A robot's tool shaft slides up and down through a ball spline. If the controller fails, a ring fixed on the shaft must end the travel against rubber, one at each end.
- Shaft: 16 mm, hardened and ground. At each place it has a flat 8 mm long and 0.5 mm deep.
- Rubber ring: 30 mm outside, 17 mm inside, 5 mm thick. Cover its whole face.
- At the lower end the ring follows the rubber into a 39 mm opening. At the upper end, 11 mm of shaft are free under the carriage, which doesn't turn with the shaft.
- Load: 420 N from the drive, and a blow of about 5 J from 4.9 kg at 1.1 m/s and the spinning drive
- The shaft also turns, at up to 2,600°/s.
- It must come off without marking the ground surface.
- Visible, dry indoors; 7,300 a year

Hardened shaft and no marks: that points to clamping. The collar is turned from C45, bored to 16 mm, slit on one side and closed by an M4 screw across the slit. The slit is 1.5 mm wide and ends at the bore, so the far side acts as the hinge.

Friction should carry the drive's 420 N. For the blow I add an M5 set screw that stands on the shaft's flat. If the clamp slips at the lower end, the screw meets the end of the flat after about 1.5 mm. It only touches the flat, so the running surface stays clean. At the upper end the screw comes too late: the blow drives the collar up, and after 1 mm it stands against the carriage. That holds it, but there it rubs when the shaft turns. After such a stop the 1 mm gap must be checked and, if it has shrunk, the collar set back before the shaft turns again. Whether the clamp holds 5 J without slipping has to be tested.

The outside is 35 mm: it covers the 30 mm rubber and still enters the 39 mm opening. At 10 mm high it fits the upper place with 1 mm to spare. A flat on the rim gives the set screw a square entry. Nickel plating keeps the visible ring from rusting.

CAD program (FreeCAD, mm):

```python
"""Stop collar."""

import FreeCAD as App
import Part
from FreeCAD import Vector


def turned(*points):
    """The solid that the half section (r, z) sweeps about z."""
    outline = [Vector(r, 0, z) for r, z in points]
    face = Part.Face(Part.makePolygon(outline + outline[:1]))
    return face.revolve(Vector(0, 0, 0), Vector(0, 0, 1), 360)


CLEARANCE = {3: 3.4, 4: 4.5, 5: 5.5}
COUNTERBORE = {3: 6, 4: 7.5}
LEAD_IN = 0.5
QUILL_D = 16
COLLAR_D = 35
COLLAR_T = 10
COLLAR_FLAT = 16.5
COLLAR_SLIT, CLAMP_X, CLAMP_SEAT = 1.5, -12, 5


def collar_section():
    r, big = QUILL_D / 2, COLLAR_D / 2
    return [(r, LEAD_IN), (r + LEAD_IN, 0), (big - LEAD_IN, 0), (big, LEAD_IN), (big, COLLAR_T - LEAD_IN), (big - LEAD_IN, COLLAR_T),
            (r + LEAD_IN, COLLAR_T), (r, COLLAR_T - LEAD_IN)]


collar = turned(*collar_section())
collar = collar.cut(Part.makeBox(2 * COLLAR_D, COLLAR_D, 3 * COLLAR_T, Vector(-COLLAR_D, -COLLAR_FLAT - COLLAR_D, -COLLAR_T)))
collar = collar.cut(Part.makeBox(COLLAR_D, COLLAR_SLIT, COLLAR_T, Vector(-COLLAR_D, -COLLAR_SLIT / 2, 0)))

front, back = Vector(0, -1, 0), Vector(0, 1, 0)
screw = Vector(0, 0, COLLAR_T / 2)
clamp = Vector(CLAMP_X, 0, COLLAR_T / 2)
seat = Vector(CLAMP_X, CLAMP_SEAT, COLLAR_T / 2)
collar = collar.cut(Part.makeCylinder(2.5, COLLAR_D, screw, front))  # M5 for the set screw
collar = collar.cut(Part.makeCylinder(2, COLLAR_D, clamp, front))  # M4 for the clamp screw
collar = collar.cut(Part.makeCylinder(CLEARANCE[4] / 2, COLLAR_D, clamp, back))
collar = collar.cut(Part.makeCylinder(COUNTERBORE[4] / 2, COLLAR_D, seat, back))

result = collar
Part.show(result)
```
